- Closes the parallelogram at the end of a robot's arm, so that the gripper stays level as the arm rises.
- Datum: the lower pivot; distances run straight up from it.
- Pivots: M4 screws at 0 and 48. The links swing on them through 67 degrees, many times a lesson, without oil.
- At the lower pivot the strip runs in a gap of 1.6, between a nylon spacer and a link.
- The gripper's tab is bolted on with M4 screws at 16 and 32.
- Load: gripper and 0.2 kg together make 0.22 N m. With the pivots 48 apart, that is 4.6 N fore and aft at each. A hand that blocks the fingertips while the lift servo stalls can raise it to 160 N.
- Holes should follow an 8 mm grid.
- 300 a year.

This is a flat strip with seven holes at 8 pitch: the end ones are the pivots, and the third and fifth take the gripper.

The greatest bending, at a gripper bolt, is 160 N × 16 mm = 2,560 N mm, or about 160 MPa across the hole; in normal use it is 5. Both this and wear in the unlubricated pivots call for 6061-T6, stronger and harder than the usual bending grades. It has no fold, so the hard temper costs nothing in forming.

The sheet is 1.52 thick and, bare, leaves 0.08 to move in the 1.6 gap. Powder coat adds 0.06 to 0.08 a face: coated there, the strip would be at least 1.64 thick and jam. A width of 8.5 gives 2 of metal on each side of the 4.4 holes. The ends are round about the pivots.

The outline and the plain holes are laser-cut. The two pivots are drilled to 4.1 in a jig and kept free of powder coat, because their play and spacing decide how level the gripper stays. Both faces must be masked as well, up to 15 from the lower pivot, which is as far as the link lies over the strip with the arm down.

The model, in CadQuery:

```python
"""Wrist strip. The lower pivot is at the origin, and +x is up on the robot."""

import cadquery as cq

GRID = 8
HOLE = 4.4  # takes an M4 screw with the powder coat on
SHEET = 1.52
STRIP_W = 8.5
PIVOT_HOLE = 4.1
WRIST_HOLES = 7
holes = WRIST_HOLES

length = (holes - 1) * GRID
plate = (
    cq.Workplane("XY", origin=(length / 2, 0, 0))
    .slot2D(length + STRIP_W, STRIP_W)
    .extrude(SHEET)
    .faces(">Z")
    .workplane()
    .rarray(GRID, GRID, holes - 2, 1)
    .hole(HOLE)
    .faces(">Z")
    .workplane()
    .rarray(length, GRID, 2, 1)
    .hole(PIVOT_HOLE)
)

result = plate
```
